Two of these pins pull a robot's floating gripper mount back to its centre and lock it there, so 1,200 are needed a year. Take the apex of the 90° seat in the mount as datum; the seat's flanks end below in a 3.5 mm hole. An 11 mm bore in the aluminium housing guides the pin from 8.5 to 20.5 mm up. The air piston that drives it has its underside at 21.5 mm when locked, with an 11 mm recess 1 mm deep and an M5 screw that reaches 7.3 mm into the pin. Both 11 mm sizes hold before the hard coat, which takes 0.025 mm off each. The pin lifts 4.3 mm to unlock, pushes with up to 250 N at 8 bar and takes 100 N sideways. Air above the bore must not escape along it.

The cone meets its seat every cycle and the stem slides in a hard-coated bore, so the pin is 16MnCr5, turned from bar and case hardened short of its thread. Stem and cone are ground in one holding, because any runout between them would shift the centre.

The stem is 10.94 mm across, 0.06 mm under the bore as machined and 0.035 mm under it once coated, and 21 mm long, so its top sits 1 mm inside the air piston. The 90° cone runs down to a 3 mm tip that stays clear of the seat's point.

A groove 2.2 mm wide and 8 mm at its root holds a four-lobed ring. Its middle lies 10.5 mm above the tip, so the ring stays in the bore over the whole lift. The M5 thread is 9 mm deep. Its core hole reaches the height of the groove, where 1.9 mm of wall remains; 250 N over that ring of 36 mm² is 7 MPa. The 100 N sideways acts at most 11.4 mm below and adds up to 25 MPa of bending (1,140 N mm over 46 mm³), still little for this steel.

The part in build123d (millimetres):

```python
"""Centring piston, cone down. z = 0 is its tip, 1.5 mm above the apex of the seat when locked."""

from math import radians, tan
from build123d import *

BREAK = 0.3
DRILL_POINT = 140
PITCH = {4: 0.7, 5: 0.8, 6: 1}
TAP_ROOM = 1.5  # core hole beyond a blind thread
PISTON_SCREW = 5
STEM_BORE, STEM_PLAY, STEM_LENGTH = 11, 0.06, 21
STEM_GROOVE_Z = 10.5
STEM_THREAD_DEPTH = 9
TIP_D = 3  # cone and seat: 90 degrees
QUAD_GROOVE_W = 2.2
QUAD_GLAND = 1.5
STEM_D = STEM_BORE - STEM_PLAY
STANDING = (Align.CENTER, Align.CENTER, Align.MIN)


def top(z):
    """A face that looks up."""
    return Plane.XY.offset(z)


def rim(piece, d, z):
    """The round edge of diameter d at height z."""
    rounds = piece.edges().filter_by(GeomType.CIRCLE)
    return [e for e in rounds if abs(e.radius - d / 2) < 1e-4 and abs(e.arc_center.Z - z) < 1e-4]


def cone_h(d, angle):
    """Height of a cone of that diameter and included angle."""
    return d / 2 / tan(radians(angle / 2)) if angle < 180 else 0


class Drilled(BasePartObject):
    """A hole into a face, with a chamfered mouth; steps are (diameter, depth), and point 180 is a flat floor."""

    def __init__(self, *steps, mouth=0, mouth_angle=90, point=DRILL_POINT):
        r = steps[0][0] / 2
        outline = [(0, 0), (r + mouth, 0)]
        z = -cone_h(2 * mouth, mouth_angle)
        for d, depth in steps:
            outline += [p for p in ((d / 2, z), (d / 2, -depth)) if p != outline[-1]]
            z = -depth
        outline.append((0, z - cone_h(steps[-1][0], point)))
        with BuildPart() as hole:
            with BuildSketch(Plane.XZ):
                Polygon(*outline, align=None)
            revolve(axis=Axis.Z)
        super().__init__(hole.part, mode=Mode.SUBTRACT)


class Tapped(Drilled):
    """A blind metric thread with its core hole."""

    def __init__(self, size, depth):
        super().__init__((size, depth), (size - PITCH[size], depth + TAP_ROOM), mouth=BREAK)


class Groove(BasePartObject):
    """A ring-shaped cut between two diameters, from z upward."""

    def __init__(self, inner, outer, z, height):
        with BuildPart() as ring:
            with BuildSketch(top(z)):
                Circle(outer / 2)
                Circle(inner / 2, mode=Mode.SUBTRACT)
            extrude(amount=height)
        super().__init__(ring.part, mode=Mode.SUBTRACT)


with BuildPart() as stem:
    Cylinder(STEM_D / 2, STEM_LENGTH, align=STANDING)
    chamfer(rim(stem, STEM_D, STEM_LENGTH), BREAK)
    chamfer(rim(stem, STEM_D, 0), (STEM_D - TIP_D) / 2)
    Groove(STEM_BORE - 2 * QUAD_GLAND, STEM_BORE, STEM_GROOVE_Z - QUAD_GROOVE_W / 2, QUAD_GROOVE_W)
    with Locations(top(STEM_LENGTH)):
        Tapped(PISTON_SCREW, STEM_THREAD_DEPTH)

result = stem.part
```
